Cover the three motor terminals of an overload relay so that a 12 mm finger touches nothing live, a screwdriver still gets in, and slack screws cannot fall out.

The terminals lie in bays below a step in the case. The step is about 44 mm wide and runs 14.1 mm out from an upright wall. From the step and that wall:
- M4 screws: 6.5 mm out, pitch 13.5. Heads are 8 mm in diameter; their tops lie 3.8 mm below the step, or 1 mm with the thickest wire (2.8 mm).
- Bays: 11.2 mm wide, open at the outer end. Wires lie 8.8 mm below the step.
- Ribs overhang the step by 2.3 mm, 7.7 mm above it.
- Two slots go through the 1.5 mm wall, 17.4 to 18.9 mm either side of the middle, 2.2 to 5.4 mm below the step.

The cover goes on toward the wall. 690 V, -20 to 55 °C; 200,000 pieces yearly.

Three openings need care: the screw holes, the wire mouths and the joint with the case.

The holes are 7.4 mm wide. A driver passes, but the 8 mm heads do not, so a slack screw stays in. Below the outer edge a skirt hangs 4.8 mm into each bay. It leaves 4 mm over the terminal, which admits a 2.8 mm wire and stops a finger.

A screw that is turned out can push the 2 mm plate upward. An upright lip along the wall therefore ends 0.05 mm below the overhanging ribs and keeps the plate down.

Two hooks pass through the wall's slots and catch 0.45 mm behind it. They hang on legs only 5.3 mm long and must spring that far aside, so the part is moulded in unfilled PA6 V0; a glass-filled grade would be likely to crack. Two mould halves suffice, with their parting stepped down to the hooks.

The part in CadQuery (millimetres):

```python
"""Output shroud. The case's step lies at z = 71.3 and the face of its upright wall at y = 28.1; +y points out from the wall."""

import cadquery as cq

DRAFT = 0.5
PLAY = 0.1
POLES, SIDES = (1, 0, -1), (1, -1)
HALF = 22.3
WEB_Y = 26.5
STEP_Z = 71.3
LIP_Z = 79
OUT_PITCH, OUT_BAY, OUT_Y, OUT_TOP, OUT_HOOK = 13.5, 5.6, 34.6, 62.5, 66


def rounded(y0, y1, radius):
    """A full-width outline with rounded corners, centred on its own origin."""
    return cq.Sketch().rect(2 * HALF, y1 - y0).vertices().fillet(radius)


shroud = (
    cq.Workplane("XY", origin=(0, (28.15 + 41.3) / 2, STEP_Z))
    .placeSketch(rounded(28.15, 41.3, 0.4))
    .extrude(2)
)
lip = (
    cq.Workplane("XY", origin=(0, (28.15 + 30.1) / 2, STEP_Z + 2))
    .placeSketch(rounded(28.15, 30.1, 0.4))
    .extrude(LIP_Z - 0.05 - (STEP_Z + 2), taper=DRAFT)
)
shroud = shroud.union(lip)

for k in POLES:
    x = k * OUT_PITCH
    bore = cq.Workplane("XY", origin=(x, OUT_Y, STEP_Z)).circle(7.4 / 2).extrude(2)
    # skirt over the wire's mouth
    skirt = (
        cq.Workplane("XY", origin=(x, (40 + 41.2) / 2, STEP_Z))
        .rect(2 * (OUT_BAY - 0.2), 1.2)
        .extrude(OUT_TOP + 4 - STEP_Z, taper=DRAFT)
    )
    shroud = shroud.cut(bore).union(skirt)

for s in SIDES:  # hooks
    stem = (
        cq.Workplane("XY", origin=(s * 18.4, (28.15 + 30) / 2, STEP_Z))
        .rect(1, 30 - 28.15)
        .extrude(OUT_HOOK - STEP_Z, taper=DRAFT)
    )
    arm = (
        cq.Workplane("XY", origin=(s * 18.4, (29 + WEB_Y - 1.4) / 2, OUT_HOOK))
        .rect(0.9, 29 - (WEB_Y - 1.4))
        .extrude(3)
    )
    barb = (
        cq.Workplane("XY", origin=(0, 0, OUT_HOOK))
        .polyline([
            (s * 18.5, WEB_Y - PLAY),
            (s * 19.35, WEB_Y - PLAY),
            (s * 19.35, WEB_Y - 0.35),
            (s * 18.85, WEB_Y - 1.4),
            (s * 18.5, WEB_Y - 1.4),
        ])
        .close()
        .extrude(3)
    )
    shroud = shroud.union(stem).union(arm).union(barb)

result = shroud
```
